Two wheels carry the blade of a bandsaw that a robot swings about. Design the wheel body, which is the same at both ends.

1. A glued tyre, 35 mm wide and 6 mm thick, brings it to 480 mm over all.
2. It sits on a 35 mm shaft with a 10 x 8 mm key, between a 43 mm spacer and a 44 mm end washer.
3. Two blade strands pull on it with 2,100 N each.
4. It runs at 1,100 rpm and passes 48 N m.
5. Its centre is 1,203 mm from the axis about which the robot swings the saw. Every kilogram there costs 1.4 kg m², so it may weigh 4.5 kg at most.
6. 20 a year.

A solid aluminium disc of 468 x 35 mm would weigh 16 kg. Nearly all of the design is about taking that down while keeping a round rim and a long hub.

From the front a 25 mm deep recess leaves a 10 mm web, a rim 12 mm thick and a 70 mm hub. The hub keeps the full 35 mm for the key and gives spacer and washer a face to clamp. Six 125 mm windows, with six of 44 mm between them near the rim, lighten the web; the spokes are 25 mm wide between the large windows and fork into 13 mm arms round the small ones. The result is 3.7 kg.

The blank is plasma-cut from 6061 plate, milled and bored, and the keyway is broached. Boring the hub and milling the rim's outside in one clamping keeps them true to each other. Powder coating finishes it, with the bore, the keyway, both hub faces and the tyre's seat masked: a coat of 0.06 to 0.1 mm would keep the wheel off its shaft.

The part in FreeCAD (millimetres):

```python
"""Band wheel."""

import math

import FreeCAD as App
import Part
from FreeCAD import Vector


def polar(r, angle):
    return r * math.cos(math.radians(angle)), r * math.sin(math.radians(angle))


def spaced(count, first=None):
    return [(180 / count if first is None else first) + 360 * k / count for k in range(count)]


def circle_of(d, angles, z=0):
    return [Vector(*polar(d / 2, a), z) for a in angles]


KEYS = {35: (10, 8, 5)}  # width, height, seat: DIN 6885 A by the shaft's diameter
WHEEL_D = 480
TYRE = 6
WHEEL_WIDTH = 35
WHEEL_WINDOWS, WHEEL_RECESS = {125: circle_of(300, spaced(6)), 44: circle_of(384, spaced(6, 0))}, (70, 444, 25)
AXLE = 35


def disc(d, z0, z1, at=Vector(0, 0, 0)):
    return Part.makeCylinder(d / 2, z1 - z0, at + Vector(0, 0, z0))


def ring(d, bore, z0, z1):
    return disc(d, z0, z1).cut(disc(bore, z0, z1))


def keyway(d, z0, z1):
    width, height, seat = KEYS[d]
    return Part.makeBox(d / 2 + height - seat + 0.3, width, z1 - z0, Vector(0, -width / 2, z0))


wheel = disc(WHEEL_D - 2 * TYRE, 0, WHEEL_WIDTH)
wheel = wheel.cut(ring(WHEEL_RECESS[1], WHEEL_RECESS[0], WHEEL_WIDTH - WHEEL_RECESS[2], WHEEL_WIDTH))
for d, places in WHEEL_WINDOWS.items():
    for place in places:
        wheel = wheel.cut(disc(d, 0, WHEEL_WIDTH, place))
wheel = wheel.cut(disc(AXLE, 0, WHEEL_WIDTH))
wheel = wheel.cut(keyway(AXLE, 0, WHEEL_WIDTH))

result = wheel.removeSplitter()
Part.show(result)
```
